Holds a spinning-disc spray nozzle on the rod that hangs from a drone's arm. Datum: the flat top of the nozzle's housing, 40 mm across.
- The rod is an 18 × 1 mm drawn tube, not ground to size. It comes down on the centre line and ends 1 mm above the datum, with a 3.2 mm hole in one side 7 mm above it.
- The nozzle's motor sits under the housing's 2.2 mm top. It has two M3 threads 15.5 mm to either side of the centre, on a line square to the rod's hole, reached through holes in that top.
- The motor's cable rises through the middle into the rod.
- The nozzle weighs about 0.25 kg and sees 3 g on a hard landing.
- It must hang straight and come off for cleaning.
- Constantly wet with pesticide; 4,000 a year.

The load is only 0.25 × 9.81 × 3 = 7.4 N, so alignment and corrosion matter more than strength. Glass-filled nylon, injection moulded, suits both.

The part is a 3 mm lid with a tall socket on it. The lid is 43 mm across and covers the housing. The two M3 screws pass through lid and housing into the motor, so they clamp all three at once.

The socket surrounds the rod over 40 mm. Its bore is reamed to 18.25 mm, which leaves room for the scatter of drawn tube. That play lets the nozzle lean by 0.4° on a tube of exactly 18 mm, and by 0.5° on one 0.1 mm under size, which is straight enough. A screw from the side enters the rod's hole, so the nozzle can neither drop nor turn. A boss low on the socket carries its thread, in line with the rod's hole. A self-tapping screw would wear its thread in the nylon each time the nozzle comes off for cleaning, until it no longer gripped and the nozzle could drop. So the thread is in a stainless M3 heat-set insert, 4 mm long, melted in flush with the boss's face. The boss is 8 mm wide, which leaves about 2 mm of nylon on either side of the insert's 4 mm pocket. The screw is a stainless M3 × 8, which ends 1 mm inside the rod's wall, well clear of the cable. A locking patch keeps it from shaking loose, and the screw is replaced once it turns in without drag.

The bore runs right through for the cable, and its mouth is chamfered to guide the rod in. Walls are about 3 mm, except at the boss, where the nylon is 6 mm thick and may sink a little.

The part in CadQuery (millimetres):

```python
"""Nozzle cap. Heights count from the plane of the drone's arms; the datum, the top of the nozzle's housing, is at z = -184."""

import cadquery as cq

CLEAR = {3: 3.4, 4: 4.5, 5: 5.5}
MOULD_DRAFT = 0.6
ROD_D = 18
ROD_PLAY = 0.25  # room for the scatter of drawn tube
NOZZLE_TOP, NOZZLE_LID, NOZZLE_SEAT, NOZZLE_PIN_Z, NOZZLE_PIN_R = -143, -181, -184, -177, 15
NOZZLE_R = 20
SPINNER_SCREW_Y = 15.5

SPINNER_SCREWS = [(0, -SPINNER_SCREW_Y), (0, SPINNER_SCREW_Y)]
NOZZLE_SOCKET_R = 12.3


def gate_flat(r, width, zs):
    """The land on a round rim where the gate is sheared off."""
    return cq.Workplane("XY", origin=(r - 1, 0, zs[0])).box(1.05, width, zs[1] - zs[0], centered=(False, True, False))


def nozzle_cap_moulding():
    body = (
        cq.Workplane("XZ")
        .polyline([
            (8.7, NOZZLE_SEAT),
            (NOZZLE_R + 1.5, NOZZLE_SEAT),
            (NOZZLE_R + 1.3, NOZZLE_LID),
            (NOZZLE_SOCKET_R, NOZZLE_LID),
            (NOZZLE_SOCKET_R - 0.4, NOZZLE_TOP - 1.5),
            (10.8, NOZZLE_TOP),
            (8.3, NOZZLE_TOP),
        ])
        .close()
        .revolve(360, (0, 0), (0, 1))
    )
    # boss for the pin's threaded insert
    x0, x1 = 10, NOZZLE_PIN_R + 0.04
    boss = (
        cq.Workplane("XY", origin=((x0 + x1) / 2, 0, NOZZLE_LID))
        .rect(x1 - x0, 8)
        .extrude(NOZZLE_PIN_Z + 4 - NOZZLE_LID, taper=MOULD_DRAFT)
    )
    return (
        body.union(boss)
        .union(gate_flat(NOZZLE_R + 1.5, 3, (NOZZLE_SEAT, NOZZLE_SEAT + 2)))
        .faces("<Z")
        .workplane(origin=(0, 0, NOZZLE_SEAT))
        .pushPoints(SPINNER_SCREWS)
        .hole(CLEAR[3])
    )


blank = nozzle_cap_moulding()

# pocket for a stainless M3 heat-set insert, 4 mm long
insert_pocket = cq.Workplane("YZ", origin=(NOZZLE_PIN_R + 0.1, 0, NOZZLE_PIN_Z)).circle(4 / 2).extrude(-5.1)
pin_hole = cq.Workplane("YZ", origin=(NOZZLE_PIN_R, 0, NOZZLE_PIN_Z)).circle(CLEAR[3] / 2).extrude(-8)

result = (
    blank.faces(">Z")
    .workplane(origin=(0, 0, NOZZLE_TOP))
    .cskHole(ROD_D + ROD_PLAY, 19.4, 90, depth=48)
    .cut(insert_pocket)
    .cut(pin_hole)
)
```
